The mascot robot's right hand is a round mitten with its thumb to the front and a hollow palm towards the body. It doesn't grip, but a 50 g item may hang from it. It joins a forearm that closes round it in two halves: the forearm's end wall is 2 mm thick, 30 × 50 mm outside, with an opening of 14.25 × 22.25 mm, longer from front to rear, and 26 × 46 mm of room behind it. The end's edges are rounded, which leaves the wall flat over only 14 × 36 mm, outside and inside. The hand's middle lies 39 mm below the end face. A blocked straight arm presses the hand sideways with about 7 N at its middle, and visitors will shake it. We need 50 a year, for indoor use.

A mitten with a thumb and a scooped palm has undercuts from every side, and only 50 are needed a year. Sintering in PA12 makes it in one piece, and it is then sprayed.

The ball is 59 mm across and 66 mm wide. It is hollow with a 2 mm wall, because mass at the end of an arm costs torque. A cylinder of 38 mm scoops out the palm, with its edges rounded by 3 mm, which leaves about 1.5 mm of wall there. The thumb is 13 mm thick.

A neck of 13.8 × 21.8 mm fills the forearm's opening, with about 0.2 mm of play on each side. Behind the wall it widens to a flange of 16 × 32 mm, which the two halves trap, and the neck's oblong shape stops the hand from turning. The sideways 7 N acts about 40 mm from the neck: 280 N mm, under 1 MPa.

This joint needs play, because sintered sizes stray by about 0.2 mm, and paint adds to them. The groove under the flange is 2.5 mm high for the 2 mm wall, which leaves about 0.4 mm under the flange's long edges, where the wall curves up; a groove of 2.1 mm would leave almost nothing there. Neck and flange are masked when the hand is sprayed. The play lets the hand rock sideways by about 1 mm either way at its middle, which is acceptable because it doesn't grip.

An 8 mm hole down through the neck lets the loose powder out of the ball. The forearm hides it.

The model, in FreeCAD:

```python
"""Right hand. The origin is on the elbow's axis, 92 mm above the forearm's end face, and the body is toward -x.
It is built as a left hand, with the front toward -y, and then mirrored, which brings the front toward +y."""

import math

import FreeCAD as App
import Part
from FreeCAD import Vector

FOREARM = 92
HAND_REACH = 131
ARM_WALL = 2
HAND_D, HAND_W, HAND_INSET = 59, 66, 3
PALM_D, PALM_AT = 38, (-26, -107)
CUFF, WRIST, WRIST_FLANGE = (24, 38), (13.8, 21.8), (16, 32)
GROOVE = 2.5  # takes the forearm's 2 mm end wall with play; neck and flange stay free of paint
THUMB_D, THUMB = 13, ((-2, -19, -113), (-19, -21, -115), (-31, -29, -113))


def ellipse(center, rx, ry):
    """A level ellipse, longer in y than in x, that starts at its +y end and runs counterclockwise."""
    return Part.Ellipse(center + Vector(0, ry, 0), center + Vector(-rx, 0, 0), center)


def rounded_block(size, z, length, radius):
    """An upright block around the z axis with rounded corners."""
    block = Part.makeBox(size[0], size[1], length, Vector(-size[0] / 2, -size[1] / 2, z))
    corners = [e for e in block.Edges if e.BoundBox.ZLength > length / 2]
    return block.makeFillet(radius, corners)


def mitten(wall):
    """The ball of the hand with the hollow of its palm."""
    center = Vector(-HAND_INSET, 0, -HAND_REACH)
    half_width = HAND_W / 2 - wall
    arc = ellipse(center, HAND_D / 2 - wall, half_width).toShape(math.pi, 2 * math.pi)
    axis = Part.makeLine(center + Vector(0, half_width, 0), center - Vector(0, half_width, 0))
    ball = Part.Face(Part.Wire([arc, axis])).revolve(center, Vector(0, 1, 0), 360)
    palm = Part.makeCylinder(PALM_D / 2 + wall, 2 * HAND_W,
                             Vector(PALM_AT[0], HAND_W, PALM_AT[1]), Vector(0, -1, 0))
    ball = ball.cut(palm)
    if not wall:
        rim = [e for f in ball.Faces if isinstance(f.Surface, Part.Cylinder) for e in f.Edges]
        ball = ball.makeFillet(3, rim)
    return ball


def make_left_hand():
    sections = [
        ellipse(Vector(0, 0, -FOREARM), CUFF[0] / 2, CUFF[1] / 2),
        ellipse(Vector(1, 0, -FOREARM - 8), CUFF[0] / 2 - 1, CUFF[1] / 2 - 1),
        ellipse(Vector(5, 0, -FOREARM - 24), CUFF[0] / 2 + 1, CUFF[1] / 2 + 1),
    ]
    cuff = Part.makeLoft([Part.Wire(s.toShape()) for s in sections], True, False)

    bone = Part.Arc(*[Vector(*p) for p in THUMB]).toShape()
    start = Part.makeCircle(THUMB_D / 2, Vector(*THUMB[0]), bone.tangentAt(bone.FirstParameter))
    thumb = Part.Face(Part.Wire(start)).revolve(
        bone.Curve.Center, bone.Curve.Axis, math.degrees(bone.LastParameter - bone.FirstParameter))
    tip = Part.makeSphere(THUMB_D / 2 + 0.3, Vector(*THUMB[-1]))

    hand = mitten(0)
    for part in (cuff, thumb, tip):
        hand = hand.fuse(part)
    for size, z, length in ((WRIST, -FOREARM, GROOVE), (WRIST_FLANGE, -FOREARM + GROOVE, 2.5)):  # trapped in the forearm
        hand = hand.fuse(rounded_block(size, z, length, 4))
    hand = hand.cut(mitten(ARM_WALL))
    hand = hand.cut(Part.makeCylinder(4, 26, Vector(1, 0, -FOREARM + 6 - 26)))  # lets the powder out
    return hand.removeSplitter()


def make_right_hand():
    return make_left_hand().mirror(Vector(0, 0, 0), Vector(0, 1, 0))


result = make_right_hand()
Part.show(result)
```
